Two beams, left and right, form the sides of a treadmill frame; 160 are needed a year. Datum: middle of the beam's top face at the handrail post; forward and outward are positive.

- Floor plate: 140 below the datum, welded on. M12 foot studs rise 12 above it at 30 and 1000 forward.
- Handrail foot: four M8 screws, 42 to each side, at 44 back and 80 forward. The rail carries 660 N, 750 forward.
- Deck sheet on top: one M5 screw, 1250 forward.
- Seat pin: 31.9 diameter, vertical, 32 outward and 1335 forward, with 1000 N up to 332 from its axis.
- Cross members, deck ledge and roller mounts: welded to the inner face, from 60 back to 1477 forward, where the front roller's mount ends.
- Column's tie plate: 8 thick, welded to the right beam's outer face, 12 to 20 down, from 21 back to 510 forward.
- Cables cross through a 25 mm bush hole, 200 forward and 116 down.
- Room: 60 inward, 78 outward (60 at the column's tie plate), 60 back, 1540 forward.
- Indoor use, wiped down.

The floor plate and deck fix the height at 140 mm. A rectangular tube, 120 wide, gives flat faces for everything that is welded or screwed on, so I saw S235 tube to 1560 mm and drill it. It ends 23 mm beyond the roller mount.

The wall is 8 mm because the handrail's M8 screws thread straight into it, which gives one diameter of engagement without nuts inside a closed tube.

The seat pin passes through both the top and bottom walls. Their middles are 132 mm apart, so a sitter on the seat's far edge puts 332 N m / 0.132 m = 2.5 kN on each wall. Even in the bottom wall, where the pin's chamfered tip leaves 6 mm of contact, that is only 13 MPa.

I bore the pin holes on both sides of the centre line. Each beam uses one pair, but left and right are then the same part. The foot studs get 16.5 mm clearance holes in the bottom wall, and the cable way passes through both sides.

The part in FreeCAD (millimetres):

```python
"""Side beam. The origin is in the middle of the section, 70 below the brief's datum. Forward is -y, up is +z; outward is +x on the left beam and -x on the right."""

import FreeCAD as App
import Part
from FreeCAD import Vector

SIDES = {1: "left", -1: "right"}
FRAME_Z = 38
REAR_Y = 60
BEAM_X, BEAM_W, BEAM_H, BEAM_WALL, BEAM_END = 430, 120, 140, 8, -1500
POST_BOLTS, DECK_BOLT_Y = [(x, y) for x in (-42, 42) for y in (44, -80)], -1250
SEAT_X = 462
SEAT_Y = -1335
SEAT_PIN = 32
BEAM_WAY_Y = -200
BEAM_WAY_Z = 62
WAY_D = 25
X, Z = Vector(1, 0, 0), Vector(0, 0, 1)


def bar(w, h, r, span):
    """A bar along y, centred on the y axis, with its long edges rounded."""
    box = Part.makeBox(w, span[1] - span[0], h, Vector(-w / 2, span[0], -h / 2))
    return box.makeFillet(r, [e for e in box.Edges if e.BoundBox.YLength > 1])


def boxtube(w, h, wall, r, span):
    return bar(w, h, r, span).cut(bar(w - 2 * wall, h - 2 * wall, r - wall, span))


def holes(d, depth, way, *mouths):
    return [Part.makeCylinder(d / 2, depth, Vector(*p), way) for p in mouths]


FEET = [(x, y) for x in (-BEAM_X, BEAM_X) for y in (-30, -1000, -1880)]

top = BEAM_H / 2
beam = boxtube(BEAM_W, BEAM_H, BEAM_WALL, 10, (BEAM_END, REAR_Y))
cuts = holes(8, BEAM_WALL, -Z, *[(x, y, top) for x, y in POST_BOLTS])
cuts += holes(5, BEAM_WALL, -Z, (0, DECK_BOLT_Y, top))
cuts += holes(SEAT_PIN, BEAM_H, -Z, *[(s * (SEAT_X - BEAM_X), SEAT_Y, top) for s in SIDES])
cuts += holes(16.5, BEAM_WALL, Z, *[(0, y, -top) for x, y in FEET[:2]])
cuts += holes(WAY_D, BEAM_W, X, (-BEAM_W / 2, BEAM_WAY_Y, BEAM_WAY_Z - FRAME_Z - top))

result = beam.cut(cuts)
Part.show(result)
```
